- Closes one long side of a rail cart and carries the controls on that side. 20 a year; indoors.
- Datum: the cart's mid-length, and the level of the wheel flange tips. Seen from outside, plus is to the left. The rail head is at 20 mm.
- Fits under the deck at 512 mm and between end skirts 2,418 mm apart.
- Four outriggers meet its back at ±450 and ±765 mm. The outer two have a crane-hook hole at height 412, 80 mm behind the skirt's face; a rigger must reach it from either side of the outrigger.
- A control box, 780 x 204 mm, opens through it at 0, height 366. Its 840 x 254 mm cover is held by M6 screws at 0 and ±405 mm, 114 above and below centre.
- Two 22 mm pull handles sit at -900 and +560 mm, height 335.
- Wheel bearing bolts, with heads at height 183 to 193 and out to ±895 mm, are tightened from outside.

This is a large flat panel with many openings and little load, so I cut it by laser from 6 mm S235 and weld it in. Every opening comes from the same cut, and only the six M6 threads follow.

Its lower edge is at 50 mm, 30 above the rail head. An arch rises to 220 mm, above the bearing bolts' heads, and its flat top reaches well past the last bolt. The arch's upper corners have a 50 mm radius.

Each hook hole gets a pair of 105 mm square windows with a 25 mm bar between them. The bar covers the outrigger's edge, and a hand or hook can enter on either side of it. The box opening is 784 x 208 mm, 2 mm clear all round. That leaves 42 mm of plate both above it and down to the arch. The handles get 22.5 mm holes.

The model, in FreeCAD:

```python
"""Panel skirt. The far side skirt, with the opening for the control box and holes for the two pull handles. Its outer face is at z = 0, and z points into the cart."""

import FreeCAD as App
import Part
from FreeCAD import Vector

PANEL_HOLE = 22.5
DECK_L = 2450
DECK_Z = 520
DECK_T = 8
UNDER_DECK = DECK_Z - DECK_T
LIP, SKIRT_T, SKIRT_Z = 10, 6, 50
END_X = DECK_L / 2 - LIP
INNER_L = 2 * (END_X - SKIRT_T)
SIDE_ARCH = (1140, 990, 220)
ARCH_R = 50
WINDOW, WINDOW_BAR, WINDOW_X, WINDOW_Z = 105, 25, 765, 412
PULL_X, PULL_Z = (-900, 560), 335  # handles in the far side skirt: emergency lowering, and brake release
BOX_W = 780
BOX_H = 204
BOX_Z = 366
PANEL_SCREWS = (405, 228)


def rounded_box(x, y, width, height, radius):
    box = Part.makeBox(width, height, SKIRT_T, Vector(x - width / 2, y - height / 2, 0))
    corners = [e for e in box.Edges if abs(e.CenterOfMass.z - SKIRT_T / 2) < 0.01]
    return box.makeFillet(radius, corners)


def skirt_blank(length, arch):
    foot, top, height = arch
    points = [(-length / 2, SKIRT_Z), (-foot, SKIRT_Z), (-top, height), (top, height), (foot, SKIRT_Z), (length / 2, SKIRT_Z),
              (length / 2, UNDER_DECK), (-length / 2, UNDER_DECK)]
    outline = Part.makePolygon([Vector(x, y, 0) for x, y in points + points[:1]])
    blank = Part.Face(outline).extrude(Vector(0, 0, SKIRT_T))
    corners = [e for e in blank.Edges
               if abs(e.CenterOfMass.z - SKIRT_T / 2) < 0.01 and abs(e.CenterOfMass.y - height) < 0.01]
    return blank.makeFillet(ARCH_R, corners)


def make_side_skirt():
    pitch = WINDOW + WINDOW_BAR
    windows = [rounded_box(x + dx, WINDOW_Z, WINDOW, WINDOW, 6)
               for x in (-WINDOW_X, WINDOW_X) for dx in (-pitch / 2, pitch / 2)]
    return skirt_blank(INNER_L, SIDE_ARCH).cut(windows)


openings = [rounded_box(0, BOX_Z, BOX_W + 4, BOX_H + 4, 3)]
for x in (-PANEL_SCREWS[0], 0, PANEL_SCREWS[0]):
    for dy in (-PANEL_SCREWS[1] / 2, PANEL_SCREWS[1] / 2):
        openings.append(Part.makeCylinder(3, SKIRT_T, Vector(x, BOX_Z + dy, 0)))
for x in PULL_X:
    openings.append(Part.makeCylinder(PANEL_HOLE / 2, SKIRT_T, Vector(x, PULL_Z, 0)))

result = make_side_skirt().cut(openings)
Part.show(result)
```
